Design the piece that holds and tensions the idler of a 6 mm wide toothed belt at the end of a hollow beam; 200 a year. The datum is where the belt's centreline meets the inner face of the end bracket, with x outward and z up. The idler's axis is vertical at x = −21; it has an M3 bore, 18 mm flanges and a hub from z = −5 to 5. The bracket, 4 mm thick, has a clearance hole for an M3 tension screw at the datum, M3 set screws at y = ±5.5, and a guide slot 20.2 × 4.2 mm with round ends, centred at z = 7. The idler must move 1.5 mm outward. An endless belt is laid round it in place, so keep 4 mm free beyond the flange. The two belt runs pull with 120 N together. The beam's ceiling is at z = 14.

The pull should meet the tension screw head-on, so the arm is an angle: a plate over the idler and a leg that hangs down into the belt's line. It is milled from 6061-T6 and anodised.

The plate is 16 mm wide and 4 mm thick and lies on the idler's hub at z = 5. Its tail runs on into the bracket's slot with 0.2 mm of play in height, which keeps the arm from turning while it slides. The leg is 5.5 mm thick, which gives the M3 screw 11 turns. It stands 1.5 mm short of the bracket, which is the take-up, and the set screws press on its face to lock it. Between flange and leg 5 mm stay open for the belt.

The belt pulls 7 mm below the plate's middle: 840 N mm. At the idler's screw hole (16 − 3) × 4² / 6 = 34.7 mm³ remain, so bending gives 24.2 MPa. The straight pull adds 120 / (13 × 4) = 2.3 MPa. The sum, 26.5 MPa, is about a tenth of the alloy's yield strength.

The part in build123d (millimetres):

```python
"""Idler arm. The brief's datum lies at x = 406, y = 43, z = 66 here; the axes point the same way."""

from build123d import *

LENGTH = 415
CAP_L = 9
BEAM_END = LENGTH - CAP_L
TIP_T = 4
ARM_W = 16
ARM_T = 4
ARM_NOSE = 6
ARM_LEG = 5.5
X_TAKE_UP = 1.5
X_MOTOR = (25, 43)
X_IDLER_X = 385
X_BELT_Z = 66
IDLER_HALF = 5
CUT = Mode.SUBTRACT
LOW = (Align.CENTER, Align.CENTER, Align.MIN)
HIGH = (Align.CENTER, Align.CENTER, Align.MAX)


def across_x(x):
    """A plane at x whose points are (y, z)."""
    return Plane.YZ.offset(x)


def level(z):
    return Plane.XY.offset(z)


def block(xs, ys, zs, mode=Mode.ADD):
    with Locations((sum(xs) / 2, sum(ys) / 2, sum(zs) / 2)):
        return Box(*(abs(b - a) for a, b in (xs, ys, zs)), mode=mode)


def pins(plane, points, d, length, mode=Mode.ADD):
    """Cylinders that stand on the plane; a negative length goes into it."""
    with Locations(plane), Locations(*points):
        Cylinder(d / 2, abs(length), align=LOW if length > 0 else HIGH, mode=mode)


def holes(plane, points, d, length):
    pins(plane, points, d, length, CUT)


ARM_Z = X_BELT_Z + IDLER_HALF
ARM_X, LEG_X = (X_IDLER_X - ARM_NOSE, BEAM_END + TIP_T), (BEAM_END - X_TAKE_UP - ARM_LEG, BEAM_END - X_TAKE_UP)
ARM_Y = (X_MOTOR[1] - ARM_W / 2, X_MOTOR[1] + ARM_W / 2)
TENSION_SCREW = (X_MOTOR[1], X_BELT_Z)

with BuildPart() as p:
    block(ARM_X, ARM_Y, (ARM_Z, ARM_Z + ARM_T))
    block(LEG_X, ARM_Y, (X_BELT_Z - IDLER_HALF, ARM_Z))
    holes(level(ARM_Z), [(X_IDLER_X, X_MOTOR[1])], 3, ARM_T)
    holes(across_x(LEG_X[0]), [TENSION_SCREW], 3, ARM_LEG)

result = p.part
```
